An oil diffusion pump boils silicone oil under vacuum. This part is the floor the oil lies on, heated from the room side.
- It closes the 500 mm bore of a 5 mm steel shell, permanently and vacuum-tight.
- Oil stands 24 mm deep at 240 °C, with atmospheric pressure underneath.
- Positions are from the pump's axis, x to the right and y to the back.
- Underneath: six 2 kW heaters, 150 mm across, each pulled up by a central M10 stud. The studs stand on a 320 mm circle, the first at 30°. An M4 thermal switch sits at (-95, 165) and an M6 earth stud at (40, 69).
- On top: the jet stack's round foot, 490 mm outside, is lowered in and must centre within 1 mm. An M10 tie rod on the axis holds it down.
- Two oil pipes with 21.8 mm necks come up at (±107, -186).
- 200 a year.

The screw holes set the thickness. An M10 thread needs about 10 mm of engagement, and with tap lead its hole is 15 deep. A 20 mm plate leaves 5 mm unbroken, so no screw can leak.

Atmosphere alone would allow less: 1.24 × 0.1 × (250/20)² = 19 MPa, even if the edge could tilt freely. More thickness would make the heaters run hotter. Each heater sends 2,000 W through 177 cm², and 20 mm of steel already takes 113,000 × 0.02 / 50 = 45 K.

The plate is S235, which welds to the steel shell and expands with it. It is plasma cut, turned to 499.8 mm, drilled and nickel plated against rust.

A recess 3 mm deep and 491.6 across centres the foot with 0.8 mm a side. The 2 mm chamfer on its rim guides the stack in from above. Only the two 22 mm oil holes go through, and the pipes are welded into them.

The part in CadQuery (millimetres):

```python
"""Boiler plate."""

import math

import cadquery as cq

WALL = 5
BODY_R = 255
FIT_UP = 0.1
BOILER_T = 20
BOILER_RIM = 3
RIM_LEAD = 2
ROD = 10
ROD_PITCH = 1.5
TAPPED = 12.5
TAP_LEAD = 2.5
M4 = (4, 0.7)
OIL_PORTS = [(-107, -186), (107, -186)]
DRAIN_NECK = 22
SHEET = 2
FOOT_PLAY = 0.8
FOOT_R = 243
HEATERS = 6
HEATER_R = 160
SWITCH_AT = (-95, 165)
SWITCH_TAPPED = 8
EARTH = (6, 1)
EARTH_AT = (40, 69)
HEATER_ANGLES = [math.radians(360 / HEATERS * (k + 0.5)) for k in range(HEATERS)]
STUDS = [(HEATER_R * math.cos(a), HEATER_R * math.sin(a)) for a in HEATER_ANGLES]


def tapped(points, d, pitch, depth):
    """Blind threads and the tap's lead beyond them, either side of z = 0."""
    return (
        cq.Workplane("XY")
        .pushPoints(points)
        .circle(d / 2)
        .extrude(depth, both=True)
        .pushPoints(points)
        .circle((d - pitch) / 2)
        .extrude(depth + TAP_LEAD, both=True)
    )


piece = cq.Workplane("XY").circle(BODY_R - WALL - FIT_UP).extrude(BOILER_T + BOILER_RIM)
piece = piece.cut(
    cq.Workplane("XY", origin=(0, 0, BOILER_T))
    .circle(FOOT_R + SHEET + FOOT_PLAY)
    .extrude(BOILER_RIM)
)  # centres the jet base
piece = piece.faces(">Z").edges(cq.selectors.RadiusNthSelector(0)).chamfer(RIM_LEAD)

piece = (
    piece.cut(tapped([(0, 0)], ROD, ROD_PITCH, TAPPED).translate((0, 0, BOILER_T)))
    .cut(tapped(STUDS, ROD, ROD_PITCH, TAPPED))
    .cut(tapped([SWITCH_AT], *M4, SWITCH_TAPPED))
    .cut(tapped([EARTH_AT], *EARTH, TAPPED))
    .cut(
        cq.Workplane("XY")
        .pushPoints(OIL_PORTS)
        .circle(DRAIN_NECK / 2)
        .extrude(BOILER_T + BOILER_RIM)
    )
)

result = piece
```
